The long pointer of a dial indicator is a thin brass hand. It needs a hub to join it to the movement's centre pivot.

Heights are from the hand's rear face, positive toward the viewer.

- The hand is 0.3 mm thick, with a 2 mm hole in a disc 3.8 mm wide.
- The steel pivot tapers 1 in 50 toward the viewer. It measures 1.015 mm at -0.5 mm and ends at 0.7 mm.
- The dial lies at -1.8 mm and the crystal's inside at 1.5 mm.
- The hand must sit square and not slip when the plunger snaps back, yet be removable for service.
- The hub is in plain view, inside a closed case.
- 10,000 a year.

Two joints meet in this piece: a permanent one to the hand and a removable one to the pivot.

For the first, a 1.98 mm shank passes through the hand and its tail is riveted over to 2.4 mm behind. This needs a ductile metal, so I use brass C260 rather than a leaded free-cutting grade. A 3.5 mm cap in front gives the hand a flat seat.

For the second, a plain 1 mm bore is pushed onto the taper. With its mouth at -0.5 mm it is 0.015 mm tight there, and the grip fades out over 0.015 x 50 = 0.75 mm. It holds by friction and can be drawn off.

Once riveted, the whole hub is 1.4 mm long. Its front at 0.9 mm clears the crystal by 0.6 mm. It is turned and drilled 0.9 mm in one chucking, with a straight 1.98 mm tail 0.8 mm long to form the rivet, then nickel-plated for looks. Riveting squeezes the bore, and a bore 0.01 mm too small would stop the hub 0.01 x 50 = 0.5 mm too far forward on the taper, only 0.1 mm from the crystal, so the bore is reamed to 1 mm after riveting.

The part in OpenSCAD (millimetres):

```openscad
// Pointer hub, drawn as riveted to the hand; it is turned with a straight tail.

$fn = 96;

POINTER_T = 0.3;
HUB_CAP = 3.5;
HUB_SEAT = 2;
HUB_HOLE = 1;
RIVET_RIM = 0.2;
RIVET_H = 0.5;

function hub_outline(cap, seat) =
    let (rivet = seat / 2 + RIVET_RIM, shank = seat / 2 - 0.01)
    [
        [rivet, -RIVET_H],
        [rivet, 0],
        [shank, 0],
        [shank, POINTER_T],
        [cap / 2, POINTER_T],
        [cap / 2, 0.6],
        [cap / 2 - 0.3, 0.9]
    ];

POINTER_HUB = hub_outline(HUB_CAP, HUB_SEAT);
outline = POINTER_HUB;
bore = HUB_HOLE;

rotate_extrude()
    polygon(concat(
        [[bore / 2, outline[0][1]]],
        outline,
        [[bore / 2, outline[len(outline) - 1][1]]]
    ));
```
